Two folding blades of a drone propeller are held between a lower hub and this upper plate, 480 of which are needed a year. Measured from the rotor axis and the plate's underside, the blade bolts stand at (±29, 0). Their 6 mm shoulders end 4.1 mm up, where a 10 mm washer and a nut are drawn tight on them. Each blade pulls outward with 2.2 kN at full speed, half of it on this plate. A 22 mm shim turns against the underside round each bolt. Four flat-headed M4 screws at (±7.5, ±12) pass down through the hub's middle block, which is 25 x 34 mm. It works outdoors, and every gram turns at 4,000 rpm.

The nut must tighten on the bolt's shoulder and never squeeze the blade, so the plate is 4 mm thick and the shoulder stands 0.1 mm proud.

In 6061 aluminium, half a blade's pull presses on the bolt hole with 1,100 / (6 x 4) = 46 MPa. The strap is 24 mm wide, which covers the 22 mm shims; beside the hole it carries 1,100 / 72 = 15 MPa.

In the middle it widens to 26 x 36 mm to take the four countersunk screws, with 3.2 mm radii at the inner corners. A rib 11 mm wide and 4.5 mm high stiffens the strap against the blades' lift. It passes 2 mm clear of the screw heads and stops 3 mm short of the nut washers.

The plate is milled: rib, outline and holes come from above in one set-up, which keeps the bolt spacing true. It is then turned over and faced to thickness.

The part in build123d (millimetres):

```python
"""Hub plate. A ribbed strap over both blades, with a lug on each side for the screws."""

from build123d import *

CLEAR = {3: 3.4, 4: 4.5, 5: 5.5, 6: 6.6}
SINK = 2.24                                             # ISO 10642 head over thread size
PIVOT_R = 29
PIVOT_D = 6
YOKE_W = 34
TOP_T = 4
TOP_W, TOP_BLEND, RIB = 24, 3.2, (42, 11, 4.5)
BLOCK_W, BLOCK_R = 25, 3
PROP_SCREWS = [(x, y) for x in (-7.5, 7.5) for y in (-12, 12)]
DOWN = (Align.CENTER, Align.CENTER, Align.MAX)


def holes(places, d, depth):
    with Locations(*places):
        Cylinder(d / 2, depth, align=DOWN, mode=Mode.SUBTRACT)


def countersunk(places, m, depth):
    holes(places, CLEAR[m], depth)
    with Locations(*places):
        Cone(CLEAR[m] / 2, SINK * m / 2, (SINK * m - CLEAR[m]) / 2, align=DOWN, mode=Mode.SUBTRACT)


def on(z, spots):
    return [Pos(x, y, z) for x, y in spots]


PIVOTS = [(PIVOT_R, 0), (-PIVOT_R, 0)]

with BuildPart() as plate:
    with BuildSketch() as shape:
        SlotCenterToCenter(2 * PIVOT_R, TOP_W)
        RectangleRounded(BLOCK_W + 1, YOKE_W + 2, BLOCK_R - 0.5)
        fillet([v for v in shape.vertices() if abs(abs(v.Y) - TOP_W / 2) < 1e-6 and abs(v.X) < PIVOT_R - 1], TOP_BLEND)
    extrude(amount=TOP_T)
    with BuildSketch(Plane.XY.offset(TOP_T)):
        RectangleRounded(*RIB[:2], BLOCK_R)
    extrude(amount=RIB[2])
    holes(on(TOP_T, PIVOTS), PIVOT_D, TOP_T)
    countersunk(on(TOP_T, PROP_SCREWS), 4, TOP_T)

result = plate.part
```
